A cross bar behind a truck's forks tilts them. It hangs from the fork shaft on two arms, one at each end. Please design the arm, 200 a year.

Datum: the axis of the 40 mm shaft. A bush runs on it, 44 mm outside and 20 mm long. The bar is 25 mm thick, its faces 20 and 45 mm behind the axis, and it reaches from 255 to 415 mm below. The arm is fixed to the bar's end. Beside it, 21 mm further out, stands a fixed lug. The carriage's underside is 40 mm above the axis.

The bar is pushed by a cylinder and pushes the forks, mostly in balance. When the forks bear only on its top edge, each arm takes up to 8 kN fore and aft at the shaft. It swings 8° in all.

The 8 kN at the shaft bends the arm where it leaves the bar, 255 mm lower: 2.04 kN·m. The arm therefore has to be deep fore and aft, while the gap to the lug keeps it thin. A 20 mm plate fits with 1 mm to spare. At 65 mm deep it sees 2.04 kN·m / 14,080 mm³ = 145 MPa, which S355 carries well.

The 65 mm runs from 20 mm ahead of the axis to the bar's rear face. The arm goes down to 365 mm, so it overlaps the bar's end by 110 mm for the weld.

At the top, a 70 mm round eye surrounds the bush. It leaves 13 mm of wall and clears the carriage by 5 mm. Bush pressure is 8,000 / (40 × 20) = 10 MPa.

The outline is cut from plate. Only the 44 mm seat is bored, since the bush is a press fit. The same arm serves both ends.

The model, in CadQuery:

```python
"""Tilt arm."""

import cadquery as cq

EDGE_BREAK = 0.3
LUG_T = 20
FORK_T = 40
EYE_D, FORK_BUSH = 70, (40, 44, 20)
TILT_BAR_T = 25
TILT_BAR_REAR = FORK_T / 2 + TILT_BAR_T
TILT_PIN = (-8, -345)

arm = (
    cq.Workplane("XY")
    .polyline([
        (-FORK_T / 2, 0),
        (-FORK_T / 2, TILT_PIN[1] - 20),
        (TILT_BAR_REAR, TILT_PIN[1] - 20),
        (TILT_BAR_REAR, -120),
        (28, 0),
    ])
    .close()
    .extrude(LUG_T)
    .edges(cq.selectors.NearestToPointSelector((-FORK_T / 2, TILT_PIN[1] - 20, LUG_T / 2)))
    .fillet(20)
    .edges(cq.selectors.NearestToPointSelector((TILT_BAR_REAR, -120, LUG_T / 2)))
    .fillet(200)
)
eye = cq.Workplane("XY").circle(EYE_D / 2).extrude(LUG_T)

result = (
    arm.union(eye)
    .faces("|Z")
    .edges()
    .chamfer(EDGE_BREAK)
    .faces(">Z")
    .workplane(origin=(0, 0, 0))
    .hole(FORK_BUSH[1])
)
```
